- Last gear of a water monitor's pan or tilt drive.
- Datum: the gear case's joint face, distances into the case along the wheel's axis.
- Shaft: 69.97 mm, with a key 8 mm wide and 20 mm long centred at 23 mm, standing 3 mm proud.
- A circlip ends at 2.5 mm; a bearing's inner ring begins at 37 mm. The wheel is held between them.
- Worm: hardened steel, single start, right hand, module 2, pitch diameter 24 mm, its axis 60 mm from the wheel's and 25 mm from the datum.
- Case: 104 mm bore round the wheel.
- Torque: 55 N m, 100 at the peak; it holds the monitor when the motor is off.
- Grease, slow motion. 60 a year.

Sliding teeth on a hardened worm want bronze, so the wheel is phosphor bronze, turned from cored bar. The 60 mm centre distance leaves a 96 mm pitch circle, or 48 teeth.

A straight rim would touch the round worm only at points. I hollow it to wrap the worm and let the gaps follow the thread, so the teeth bear along lines; I estimate 210 MPa at the rated torque, to be confirmed by running in. The curved gaps are cut with a hob of the worm's shape. The rim is 14 mm wide and 102 mm across, 1 mm clear of the case.

The hub is 34.5 mm long and fills the room between circlip and bearing. At 80 mm outside it would leave only 1.7 mm over the keyway, so a step of 88 mm runs beside the rim, where the key reaches past the teeth. At 100 N m the key's 12 mm of straight flank bear with about 80 MPa. The bore is 70.12 mm, to slide on by hand.

The part in CadQuery (millimetres):

```python
"""Worm wheel. z is its axis, with z = 0 in the case's joint face; distances into the case are negative."""

import cadquery as cq
from math import asin, atan2, cos, hypot, pi, radians, sin, sqrt, tan

SIDES = (-1, 1)  # right, left
WORM_BACKLASH = 0.12
KEYWAY = (8.08, 3.3)
HUB_PLAY = 0.12
JOURNAL_D = 70
WORM_MODULE = 2
WORM_D = 24
WHEEL_TEETH = 48
WHEEL_W = 14
WHEEL_D = 102
WORM_W = -25
WORM_Y = -(WORM_D + WORM_MODULE * WHEEL_TEETH) / 2


def wheel_blank():
    half, throat = WHEEL_W / 2, WORM_D / 2 - WORM_MODULE
    bore = (JOURNAL_D + HUB_PLAY) / 2
    reach = sqrt(throat ** 2 - (WORM_Y + WHEEL_D / 2) ** 2)
    return (
        cq.Workplane("XZ")
        .moveTo(bore, -37)
        .lineTo(40, -37)
        .lineTo(40, WORM_W - half)
        .lineTo(WHEEL_D / 2, WORM_W - half)
        .lineTo(WHEEL_D / 2, WORM_W - reach)
        .threePointArc((-WORM_Y - throat, WORM_W), (WHEEL_D / 2, WORM_W + reach))  # its rim is throated, to wrap the worm
        .lineTo(WHEEL_D / 2, WORM_W + half)
        .lineTo(44, WORM_W + half)
        .lineTo(44, -10)
        .lineTo(40, -10)
        .lineTo(40, -2.5)
        .lineTo(bore, -2.5)
        .close()
        .revolve(360, (0, 0, 0), (0, 1, 0))
    )


def wheel_gap(w):
    """A gap of the wheel, w off its middle plane: what the worm's thread sweeps there as the two roll together."""
    pitch_r, flank, spiral = WORM_MODULE * WHEEL_TEETH / 2, tan(radians(20)), WORM_MODULE / 2
    crest = sqrt((WORM_D / 2 + 1.25 * WORM_MODULE) ** 2 - w ** 2)
    foot = sqrt(max((WORM_D / 2 - WORM_MODULE) ** 2 - w ** 2, (WORM_Y + WHEEL_D / 2) ** 2)) - 0.2

    def spot(y, side):
        r, depth = hypot(y, w), y - WORM_D / 2
        x = spiral * asin(w / r) + side * ((pi * WORM_MODULE / 2 + WORM_BACKLASH) / 2 - (r - WORM_D / 2) * flank)
        touch = depth / (spiral * w / r ** 2 + side * flank * y / r)
        angle = atan2(touch, pitch_r - depth) + (x - touch) / pitch_r
        radius = hypot(touch * (y < crest), pitch_r - depth)
        return cq.Vector(radius * cos(angle), radius * sin(angle), WORM_W + w)

    one, other = [[spot(y, side) for y in (crest, (crest + foot) / 2, foot)] for side in SIDES]
    return cq.Wire.assembleEdges([
        cq.Edge.makeThreePointArc(*one),
        cq.Edge.makeLine(one[-1], other[-1]),
        cq.Edge.makeThreePointArc(*other[::-1]),
        cq.Edge.makeLine(other[0], one[0]),
    ])


gap = cq.Solid.makeLoft([wheel_gap(k * (WHEEL_W + 1) / 4) for k in range(-2, 3)])
gaps = (
    cq.Workplane("XY")
    .polarArray(0, 180 / WHEEL_TEETH, 360, WHEEL_TEETH)
    .eachpoint(lambda loc: gap.moved(loc))
)
keyway = (
    cq.Workplane("XY", origin=(0, 0, -37))
    .box(JOURNAL_D / 2 + KEYWAY[1], KEYWAY[0], 37, centered=(False, True, False))
)

# the teeth touch the worm along lines, at 210 MPa under the rated torque and 280 at the peak
wheel = wheel_blank().cut(gaps).cut(keyway)

result = wheel
```
